- Drives and holds the gear ring of a slewing drive; 1,200 a year.
- Datum: x = 0 abreast of the gear ring's axis, with the motor at +x.
- Gear ring: 88 teeth, module 5, right-hand helix 4.75°, pressure angle 25°, 30 mm wide, 434 mm over tips, 419 mm at roots; axis 241 mm away. One tooth a turn.
- Load at rest: 193 kN of thrust, either way, and 90 kN of separating force. Input: 350 Nm at up to 200 rpm.
- Taper roller bearings: 40.483 mm bore, from 100.6 to 130 mm on each side, needing a 58 mm shoulder.
- Shaft seals: for 40 mm, at 158.5 to 165.5 mm on each side, pushed on from the ends.
- Motor: 1 inch SAE 6B splined shaft; its pilot's recess ends at x = 167. The shaft needs 48 mm of depth.
- Far end: takes a spanner or an encoder, with room to x = -186.
- Slides in through a 72 mm bore.

To share 193 kN, the thread wraps the ring: an hourglass, 60 mm at the throat and 69 mm at its ends, with six to seven teeth in mesh. Its groove is the ring's tooth swung about the ring's axis. The crests clear the roots by 1.5 mm.

The groove's bottom is round, for a ball-nosed cutter, and leaves a core of 43.7 mm. Thrust alone gives 193,000 / 1,500 = 129 N/mm² there, and bending adds more. The bearings' load centres lie about 212 mm apart and the thrust acts some 28 mm off the axis, so the bearing that takes the thrust also carries 90 / 2 + 193 × 28 / 212 = 70.5 kN across the shaft. Less the half of the mesh on its side, the throat bends under 70.5 × 106 - 96.5 × 28 - 45 × 24 = 3,700 Nm, or 450 N/mm². With half the thrust, 64 N/mm², that makes about 515 N/mm²; the steel yields at about 800.

The steel is 31CrMoV9, turned from heat-treated bar. The thread is milled on five axes, then nitrided, which distorts little, and polished. Only the bearing seats and seal tracks are ground.

The bearing seats are 0.03 mm oversize for a press fit. The seal tracks step down to 40 mm, so the bearings pass over them, and lead in from 37 mm so that the seal lips don't fold.

The socket has 38 mm of spline, with a 26 mm relief behind it for the chips of the slotting tool. The tail ends in a 21 mm hexagon.

CAD program (FreeCAD, mm):

```python
"""Worm. Its axis is z here: z is the brief's x, with the same zero and the motor at +z."""

import math
import FreeCAD as App
import Part
from FreeCAD import Vector

MODULE, TEETH, SHIFT, PRESSURE_ANGLE, HELIX_ANGLE, BACKLASH = 5, 88, -1, 25, 4.75, 0.3
CENTRES = 241
TIP_R = 217
TIP_CLEARANCE = 1.5
PITCH = math.pi * MODULE / math.cos(math.radians(HELIX_ANGLE))
PITCH_R = TEETH * PITCH / (2 * math.pi)
ROOT_R = PITCH_R + (SHIFT - 1.25) * MODULE
EDGE = 1
TUBE_X = 150
JOURNAL_D = 40.483
BEARING_T = 29.37
CONE_BACKING = 58
TRACK_D = 40
SPIGOT_L = 20
CUP_X = TUBE_X - SPIGOT_L
SHOULDER_X = CUP_X - BEARING_T
NOSE_X, SPLINES, SPLINE_MAJOR, SPLINE_MINOR, SPLINE_W, SOCKET_MOUTH = 166, 6, 25.4, 21.6, 6.35, 26.4
SPLINE_L, SOCKET_DEPTH, CHIP_ROOM_D = 38, 48, 26
WORM_D, THREAD_X, THREAD_END_X, THREAD_TURNS = 69, 48, 55, 8
NOSE_D, LEAD_IN, JOURNAL_OVER, JOURNAL_CORNER = 37, 3.5, 0.03, 1.5
TAIL_X, TAIL_L, TAIL_AF = 180, 12, 21  # hexagon for an encoder or a spanner

ORIGIN, X, Y, Z = Vector(0, 0, 0), Vector(1, 0, 0), Vector(0, 1, 0), Vector(0, 0, 1)


def tan(degrees):
    return math.tan(math.radians(degrees))


def polar(r, angle):
    return r * math.cos(math.radians(angle)), r * math.sin(math.radians(angle))


def xz(x, z):
    return Vector(x, 0, z)


SIDES = (-1, 1)


def tooth_flank(r, backlash=BACKLASH):
    """Half the angle that an involute tooth takes at radius r."""
    pressure = math.atan(tan(PRESSURE_ANGLE) / math.cos(math.radians(HELIX_ANGLE)))
    roll = math.acos(PITCH_R * math.cos(pressure) / r)
    thickness = PITCH / 2 + 2 * SHIFT * MODULE * math.tan(pressure) - backlash
    return math.degrees(thickness / (2 * PITCH_R) + math.tan(pressure) - pressure - math.tan(roll) + roll)


FLANK_RADII = (ROOT_R, (ROOT_R + TIP_R) / 2, TIP_R)


def spline_outline():
    """Two opposite splines, as one bar across the socket."""
    r, y = SPLINE_MAJOR / 2, SPLINE_W / 2
    x = math.sqrt(r**2 - y**2)
    a, b, c, d = Vector(-x, -y, 0), Vector(x, -y, 0), Vector(x, y, 0), Vector(-x, y, 0)
    return Part.Face(Part.Wire([
        Part.makeLine(a, b),
        Part.Arc(b, Vector(r, 0, 0), c).toShape(),
        Part.makeLine(c, d),
        Part.Arc(d, Vector(-r, 0, 0), a).toShape(),
    ]))


def groove_outline():
    """The worm's groove: a tooth of the ring without backlash and with a round tip, as it lies from the ring's axis."""
    low, high = ([xz(*polar(-r, side * tooth_flank(r, 0))) for r in FLANK_RADII] for side in SIDES)
    flank = Part.Arc(*low).toShape()
    tangent = flank.tangentAt(flank.LastParameter)
    start, end = low[-1], high[-1]
    centre = start.x + start.z * tangent.z / tangent.x
    tip = centre - math.hypot(start.x - centre, start.z)
    return Part.Wire([
        flank,
        Part.Arc(start, xz(tip, 0), end).toShape(),
        Part.Arc(*high[::-1]).toShape(),
        Part.makeLine(high[0], low[0]),
    ])


def with_ring(angle):
    """The ring's axis as the worm sees it after turning so far: the ring moves on by a tooth a turn."""
    return App.Placement(ORIGIN, App.Rotation(Z, angle)) * App.Placement(X * CENTRES, App.Rotation(Y, angle / TEETH))


THROAT_R = ROOT_R + TIP_CLEARANCE
THROAT_X = math.sqrt(THROAT_R**2 - (CENTRES - WORM_D / 2)**2)


def worm_shaft(end, stock=0):
    """From an end of the seal's track to the throat; stock is left on the track and on the bearing's seat."""
    track, seat = TRACK_D / 2 + stock, (JOURNAL_D + JOURNAL_OVER) / 2 + stock
    return [(NOSE_D / 2, end), (track, end - LEAD_IN), (track, CUP_X + EDGE), (seat, CUP_X), (seat, SHOULDER_X + JOURNAL_CORNER), (JOURNAL_D / 2 + JOURNAL_CORNER, SHOULDER_X),
            (CONE_BACKING / 2, SHOULDER_X), (CONE_BACKING / 2, THREAD_END_X), (WORM_D / 2, THREAD_X), (WORM_D / 2, THROAT_X)]


groove, land, floor, spline_end = groove_outline(), TAIL_X - TAIL_L, NOSE_X - SOCKET_DEPTH, NOSE_X - SPLINE_L
socket = [(0, floor), (CHIP_ROOM_D / 2, floor), (CHIP_ROOM_D / 2, spline_end), (SPLINE_MINOR / 2, spline_end),
          (SPLINE_MINOR / 2, NOSE_X - (SOCKET_MOUTH - SPLINE_MINOR) / 2), (SOCKET_MOUTH / 2, NOSE_X)]

points = [xz(r, z) for r, z in [*[(r, -z) for r, z in worm_shaft(land)[::-1]], (0, -land), *socket, *worm_shaft(NOSE_X)]]
throat = Part.Arc(points[-1], xz(CENTRES - THROAT_R, 0), points[0]).toShape()
profile = Part.Face(Part.Wire(Part.makePolygon(points).Edges + [throat]))
worm = profile.rotated(ORIGIN, Z, 45).revolve(ORIGIN, Z, 360)

for turn in range(-THREAD_TURNS // 2, THREAD_TURNS // 2):
    sections = [groove.transformed(with_ring(360 * turn + angle).toMatrix()) for angle in range(0, 361, 20)]
    worm = worm.cut(Part.makeLoft(sections, True, False, False, 8))

splines = spline_outline().extrude(Z * SPLINE_L).translated(Z * spline_end)
for i in range(SPLINES // 2):
    worm = worm.cut(splines.rotated(ORIGIN, Z, i * 360 / SPLINES))

corners = [Vector(*polar(TAIL_AF / 2 / math.cos(math.pi / 6), 60 * i), -TAIL_X) for i in range(6)]
tail = Part.Face(Part.makePolygon(corners + corners[:1])).extrude(Z * TAIL_L)
worm = worm.fuse(tail)

result = worm
Part.show(result)
```
